A small circuit board plugs into the rear socket of the robot's controller and would otherwise stick out unsupported. Pupils push servo plugs down on it. Design its support.

Datum: top of the deck, at the middle one of three 3.8 mm holes in line at 12.7 mm pitch. The deck is 3 mm thick; y runs back along the holes.
- Board: 20.3 mm wide, 1.6 mm thick, underside at 12.54 mm, centred over the holes. It reaches from y = −8.9 to 18.1 mm. The servo plugs go on it between y = 8.8 and 16.4 mm. Ahead of y = 9 mm its edges are bare for 0.8 mm on top and 3 mm underneath.
- Socket: mouth at y = −8.9 mm. The board slides in from behind, and the socket's contacts settle its final place.
- Controller: its underside is 10 mm above the deck, ahead of y = −8.9 mm.

An M3 screw can pass through the middle hole. 200 a year.

The socket already places the board, so the clip must carry and guide it without forcing it. I leave 0.4 mm of play at each edge, 0.35 mm above and 0.3 mm below. With ledges at exactly 12.54 mm, a sintered clip that comes out 0.3 mm high would force the board up against the socket's contacts, so they stand at 12.24 mm. Ledges take the push of the plugs, once it has tilted the board down onto them by about 1° in the socket, and barbs keep the board from lifting. The plugs stand behind the clip, so their push also tips the board over the ledges' rear ends; the six pins in the socket hold its front down with up to a third of that push.

On the rear face the channel widens by a 1 mm lead-in, so a pupil finds it easily. The clip is 16 mm long and stops 0.9 mm short of the socket.

One screw alone would let it twist out of line. A tongue 7 mm wide therefore runs along the deck to both outer holes, with a 3.5 mm peg in each. It is 2.6 mm high and passes under the controller.

The walls are 1.6 mm thick. I have it sintered in PA12, standing on end, so that they flex along the layers; the powder holds up the walls, which begin 8.2 mm above the tongue's end.

The model, in CadQuery:

```python
"""Servo clip. The servo board slides through it from behind, into the controller's socket."""

import cadquery as cq

GRID = 12.7
LEAD_IN = 0.5
M3_CLEAR = 3.4
PITCH = 2.54
BOARD_T = 1.6
STANDOFF_H = 10
MODULE_W = 20.3
CLIP_L = 16
CLIP_BASE = 2.6
CLIP_WALL = 1.6
SLIDE_PLAY = 0.4
CATCH_PLAY = 0.35
LEDGE_PLAY = 0.3  # under the board, for a clip that comes out high
LEDGE, BARB, BARB_H = 0.9, 0.5, 1.7  # how far the ledges reach in under the board and the barbs over it, and the barbs' height
TONGUE_W, CLIP_PEG_D, CLIP_PEG_H, FUNNEL = 7, 3.5, 2, 1  # two pegs in deck holes line the servo module's clip up with its socket
MODULE_Z = STANDOFF_H + PITCH
LEDGE_Z = MODULE_Z - LEDGE_PLAY
CATCH_Z = MODULE_Z + BOARD_T + CATCH_PLAY


def clip_section(play):
    """Two springy walls with a ledge and a barb for the board's edges."""
    edge = MODULE_W / 2
    inner, outer = edge + play, edge + play + CLIP_WALL
    half = [(outer, 0), (outer, CATCH_Z + BARB_H), (inner + LEAD_IN, CATCH_Z + BARB_H), (edge - BARB, CATCH_Z + 0.3),
            (edge - BARB, CATCH_Z), (inner, CATCH_Z), (inner, LEDGE_Z), (edge - LEDGE, LEDGE_Z),
            (edge - LEDGE, LEDGE_Z - 0.8), (inner, LEDGE_Z - 2), (inner, CLIP_BASE)]
    return half + [(-x, z) for x, z in reversed(half)]


clip = (
    cq.Workplane("XZ", origin=(0, CLIP_L / 2, 0))
    .polyline(clip_section(SLIDE_PLAY))
    .close()
    .extrude(CLIP_L)
    .edges("|Y")
    .filter(lambda e: e.Center().z < CLIP_BASE + 1)
    .fillet(1)
)

# lead-in
funnel = (
    cq.Workplane("XZ", origin=(0, CLIP_L / 2, (LEDGE_Z + CATCH_Z) / 2))
    .rect(MODULE_W + 2 * SLIDE_PLAY + FUNNEL, CATCH_Z - LEDGE_Z + FUNNEL)
    .extrude(FUNNEL, taper=30)
)
tongue = cq.Workplane("XY").slot2D(2 * GRID + TONGUE_W, TONGUE_W, 90).extrude(CLIP_BASE)
pegs = (
    cq.Workplane("XY")
    .pushPoints([(0, -GRID), (0, GRID)])
    .circle(CLIP_PEG_D / 2)
    .extrude(-CLIP_PEG_H)
    .faces("<Z")
    .edges()
    .chamfer(LEAD_IN)
)
screw_hole = cq.Workplane("XY").circle(M3_CLEAR / 2).extrude(CLIP_BASE)

result = clip.cut(funnel).union(tongue).union(pegs).cut(screw_hole)
```
